The truck's two fork hoses end on top of a forklift attachment, where a swinging load could hit them. Design the bracket that holds their unions and shields them from the front; 600 a year.

Zero is the flat top of the frame's upper bar, the truck carriage's front face (y, forward positive) and the frame's middle (x). Two M14 bulkhead unions lie along x at y -11, 37 and 72 mm up. Their hexagons seat at x -440, facing outward, and each is held by a 7 mm nut on the inside. From there the hose ends run inward to x -372. The bar has M8 threads at x -407 and -375, y 0. Forks hook on in front of y 21, so stay behind that, and no higher than 100 mm.

Hoses tug at it all day, in the rain.

One folded plate does all three jobs. A foot takes the two M8 screws, a side wing carries the unions and a front plate stands between load and hoses. I cut it from 4 mm S235 and fold it twice with a 4 mm inside radius.

The front plate's face is at y 16, 5 mm clear of the forks' hooks. It is 79 mm wide and so covers the hose ends, and it rises 87 mm, past the upper union. The wing runs back 43 mm, which leaves 8.7 mm of plate behind the 14.5 mm union holes. A 3 mm slot at the corner keeps the two bends apart, so neither tears the other.

The 9 mm screw holes end only 3.5 mm from the foot's bend. Cut flat, they would be pulled oval in folding, so they are drilled afterwards. Tumbling takes off the burrs before painting.

CAD program (build123d, mm):

```python
"""Union bracket. Guards the hose ends from the front and carries the two bulkhead unions. Its front lies at y = 0 and its wing's outer face at x = 0, which are y 16 and x -440 in the brief."""

from build123d import *

TOP_Z = 509
TOP_H = 72
ROOF_Z = TOP_Z + TOP_H
BRACKET_X, BRACKET_W, BRACKET_H, BRACKET_T, BRACKET_R = -440, 79, 87, 4, 4
BRACKET_FRONT, BRACKET_WING, BRACKET_FOOT, BRACKET_CORNER, BRACKET_RELIEF = 16, -27, -22, 10, 3
BRACKET_SCREWS = (-407, -375)
BRACKET_SCREW_Y = 0
M8_HOLE = 9
UNION_Y = -11
OPEN_Z = 653
CLOSE_Z = 618
UNION_HOLE = 14.5
X = Vector(1, 0, 0)
Z = Vector(0, 0, 1)


def outline(corners):
    """A closed sketch through corners (u, v), or (u, v, radius) where they are rounded."""
    with BuildSketch() as sketch:
        Polygon(*[corner[:2] for corner in corners], align=None)
        for corner in corners:
            if len(corner) == 3:
                fillet(sketch.vertices().sort_by_distance((*corner[:2], 0))[0], corner[2])
    return sketch.sketch


def at(point, way, up=None):
    """A place whose z axis points along way and whose x axis points along up."""
    way = Vector(way)
    return Plane(origin=point, x_dir=up or (X if abs(way.Z) > 0.9 else Z), z_dir=way).location


BRACKET_BEND = BRACKET_R + BRACKET_T


def angle_section(length, way):
    """A bend that leaves the bracket's front plate, and the flange that runs back from it."""
    with BuildSketch() as sketch:
        add(outline([(0, -length), (BRACKET_T, -length), (BRACKET_T, -BRACKET_T, BRACKET_R), (BRACKET_BEND + 1, -BRACKET_T), (BRACKET_BEND + 1, 0), (0, 0, BRACKET_BEND)]))
    return way * sketch.sketch


start = BRACKET_BEND + BRACKET_RELIEF
with BuildPart() as part:
    with BuildSketch(Plane.XZ):
        add(outline([(BRACKET_BEND, BRACKET_BEND), (BRACKET_W, BRACKET_BEND), (BRACKET_W, BRACKET_H, BRACKET_CORNER), (BRACKET_BEND, BRACKET_H)]))
    extrude(amount=BRACKET_T)
    extrude(angle_section(BRACKET_FRONT - BRACKET_WING, Plane.XY.offset(start)), amount=BRACKET_H - start, dir=Z)
    extrude(angle_section(BRACKET_FRONT - BRACKET_FOOT, Plane(origin=(0, 0, 0), x_dir=Z, z_dir=-X)), amount=BRACKET_W, dir=X)
    with BuildSketch(Plane.XZ):
        with Locations((0, BRACKET_BEND + BRACKET_RELIEF / 2)):
            SlotCenterToCenter(2 * (BRACKET_BEND + 1), BRACKET_RELIEF)
    extrude(amount=BRACKET_T, mode=Mode.SUBTRACT)
    with Locations(*[at((0, UNION_Y - BRACKET_FRONT, z - ROOF_Z), -X) for z in (OPEN_Z, CLOSE_Z)]):
        Hole(UNION_HOLE / 2, BRACKET_T)
    with Locations(*[(x - BRACKET_X, BRACKET_SCREW_Y - BRACKET_FRONT, BRACKET_T) for x in BRACKET_SCREWS]):
        Hole(M8_HOLE / 2, BRACKET_T)

result = part.part
```
